- Cools 100 sample vials for a needle that comes from above. The user lifts it out to load it.
- Datum: front locating pin on a flat bed held at 4 °C. A second pin stands 210 mm behind. Both are 4 mm thick and 4 mm high.
- Vials: 12 × 32 mm nominal, 11.6 mm glass; 10 × 10 at 16 mm pitch across and 22 mm front to back, the first at (−69, 5) mm. They stand 12.5 mm above the bed.
- Two screw heads, 5.7 mm wide and 1.7 mm high, rise from the bed at (±16, 104).
- A guide grid on spacers rests 27.5 mm above the bed; M3 screws at x −61 and 67, y 16 and 192.
- The bed's rims leave x ±93 and y −16 to 226, insulation included.
- Vials below 8 °C in a 25 °C room.
- 400 a year.

Each vial must lose its heat sideways and downward into cold metal, so the tray is one solid aluminium block, 162 × 222 × 27.5 mm. It lies flat on the bed and leaves room for insulation round it.

The 12 mm pockets are 15 mm deep with flat floors: close round the lower half of the glass, yet loose enough to lift a vial out by hand. At least 4 mm of metal stays between them. All are drilled from above in one setting, which holds the pitch the needle relies on.

Below, one pin hole is 4.2 mm and locates the tray; the other is 4.5 mm and takes up errors in pin spacing. Two 8 mm recesses clear the screw heads, so the block touches the bed. Four blind M3 threads hold the grid.

The price is mass: about 0.82 litre of aluminium, or 2.2 kg, which takes time to cool.

CAD program (build123d, mm):

```python
"""Vial tray. The datum, where the front pin's axis meets the bed's upper face, lies at (148, 98, 128)."""

import math
from collections import namedtuple
from itertools import product as combinations
from build123d import *

RIGHT = (1, 0, 0)
BACK = (0, 1, 0)
DOWN = (0, 0, -1)
UP = (0, 0, 1)
ADD = Mode.ADD
CUT = Mode.SUBTRACT
SHEET, PLATE = 1.5, 2  # the two sheet gauges; the inside bend radius is one thickness
M3 = 3


def seat(x, y, z, way=UP, turn=0):
    """A place whose z axis points the given way."""
    return Plane((x, y, z), BACK if way[0] else RIGHT, way).location * Rot(0, 0, turn)


def seats(xs, ys, zs, way=UP):
    """A pattern of seats; each coordinate is one value or several."""
    return [seat(*point, way) for point in combinations(*(v if isinstance(v, (tuple, list)) else [v] for v in (xs, ys, zs)))]


def row(first, pitch, count):
    return [first + pitch * k for k in range(count)]


def on(places, patterns):
    """A pattern repeated on one or several places."""
    return [a * b for a in (places if isinstance(places, (tuple, list)) else [places]) for b in patterns]


def sunk(places, depth):
    """The same seats, further in along their own axes."""
    return on(places, [Pos(0, 0, -depth)])


def behind(places, depth):
    """The seats of the nuts of screws that pass through so much sheet."""
    return on(places, [seat(0, 0, -depth, DOWN)])


def path(points, closed=False):
    """The edges of a line through points; a point may be ((u, v), radius) to round that corner."""
    corners = [(Vector(*p[0]), p[1]) if isinstance(p[0], tuple) else (Vector(*p), 0) for p in points]
    spans = []
    for k, (here, radius) in enumerate(corners):
        if not radius:
            spans.append([here])
            continue
        back, ahead = ((corners[i % len(corners)][0] - here).normalized() for i in (k - 1, k + 1))
        half = math.radians(back.get_angle(ahead)) / 2
        middle = here + (back + ahead).normalized() * (radius / math.sin(half) - radius)
        spans.append([here + back * radius / math.tan(half), middle, here + ahead * radius / math.tan(half)])
    edges = []
    for k, span in enumerate(spans):
        if len(span) == 3:
            edges.append(Edge.make_three_point_arc(*span))
        if (closed or k + 1 < len(spans)) and (span[-1] - (goal := spans[(k + 1) % len(spans)][0])).length > 1e-6:
            edges.append(Edge.make_line(span[-1], goal))
    return Wire(edges)


def outline(points):
    return Face(path(points, closed=True))


def rectangle(u0, u1, v0, v1, radius=0):
    return [(corner, radius) for corner in ((u0, v0), (u1, v0), (u1, v1), (u0, v1))]


def across(axis, at):
    """The sketch plane across an axis: (y, z) across x, (x, z) across y, (x, y) across z."""
    return {"x": Plane.YZ.offset(at), "y": Plane.XZ.offset(-at), "z": Plane.XY.offset(at)}[axis]


def prism(axis, shape, start, end, mode=ADD):
    """An outline or face extruded along an axis."""
    face = across(axis, start) * (shape if isinstance(shape, Face) else outline(shape))
    extrude(face, end - start, dir={"x": RIGHT, "y": BACK, "z": UP}[axis], mode=mode)


def rod(places, d, z0, z1, mode=ADD):
    """A cylinder on each seat, from z0 to z1 along the seat's axis."""
    with Locations(*on(places, [Pos(0, 0, (z0 + z1) / 2)])):
        Cylinder(d / 2, abs(z1 - z0), mode=mode)


def drill(places, d, depth=PLATE, start=0):
    """A hole into each seat, beginning start below it."""
    rod(places, d, -start, -start - depth, CUT)


def blind(places, d, depth, start=0):
    """A blind hole that ends in the drill's point."""
    turned([(0, -start), (d, -start), (d, -start - depth), (0, -start - depth - 0.3 * d)], places, CUT)


def turned(profile, places=Pos(), mode=ADD):
    """A profile of (diameter, z) revolved about the axis of each seat."""
    points = [((p[0][0] / 2, p[0][1]), p[1]) if isinstance(p[0], tuple) else (p[0] / 2, p[1]) for p in profile]
    body = Solid.revolve(Plane.XZ * outline(points), 360, Axis.Z)
    add([body.moved(place) for place in on(places, [Pos()])], mode=mode)


SAMPLER_W = 300
SAMPLER_D = 460
SAMPLER_H = 432
DECK_Z = 88
SAMPLER_FRONT = 34
HOOD_BACK = 62
Case = namedtuple("Case", "w d z0 z1 front brow bulkhead side")  # the base begins at front, the top at brow; side is the gauge of the side panels
SAMPLER_CASE = Case(SAMPLER_W, SAMPLER_D, DECK_Z - PLATE, SAMPLER_H, SAMPLER_FRONT, HOOD_BACK, 398, PLATE)
COOLER = seat(148, 205, SAMPLER_CASE.z0, DOWN)
BED_Z = 126
TRAY_X = (58, 238)
TRAY_Y = (86, 320)
TRAY_TOP = 160
VIAL_X = row(79, 16, 10)
VIAL_Y = row(103, 22, 10)
TRAY_BLOCK_X = (VIAL_X[0] - 9, VIAL_X[-1] + 9)
TRAY_BLOCK_Y = (92, 314)
TRAY_FOAM_T = 3
POCKET_D = 12
POCKET_DEPTH = 15
TRAY_BLOCK_Z = (BED_Z + PLATE, TRAY_TOP - SHEET - TRAY_FOAM_T)
TRAY_SCREWS = seats((sum(VIAL_X[:2]) / 2, sum(VIAL_X[-2:]) / 2), (sum(VIAL_Y[:2]) / 2, sum(VIAL_Y[-2:]) / 2), TRAY_TOP)
BED_SCREWS = seats((COOLER.position.X - 16, COOLER.position.X + 16), COOLER.position.Y - 3, BED_Z + PLATE)  # between two rows of vials
TRAY_PIN_D, TRAY_PINS = 4, seats(sum(TRAY_X) / 2, (TRAY_Y[0] + 12, TRAY_Y[1] - 12), BED_Z)  # locate the tray under the needle

z0, z1 = TRAY_BLOCK_Z
with BuildPart() as tray:
    prism("z", rectangle(*TRAY_BLOCK_X, *TRAY_BLOCK_Y, 3), z0, z1)
    drill(seats(VIAL_X, VIAL_Y, z1), POCKET_D, POCKET_DEPTH)
    blind(sunk(TRAY_SCREWS, TRAY_TOP - z1), M3, 9)
    blind(behind(BED_SCREWS, 0), 8, 3)  # room for the heads
    for pin, play in zip(behind(TRAY_PINS, -PLATE), (0.2, 0.5)):
        blind(pin, TRAY_PIN_D + play, 5)

result = tray.part
```
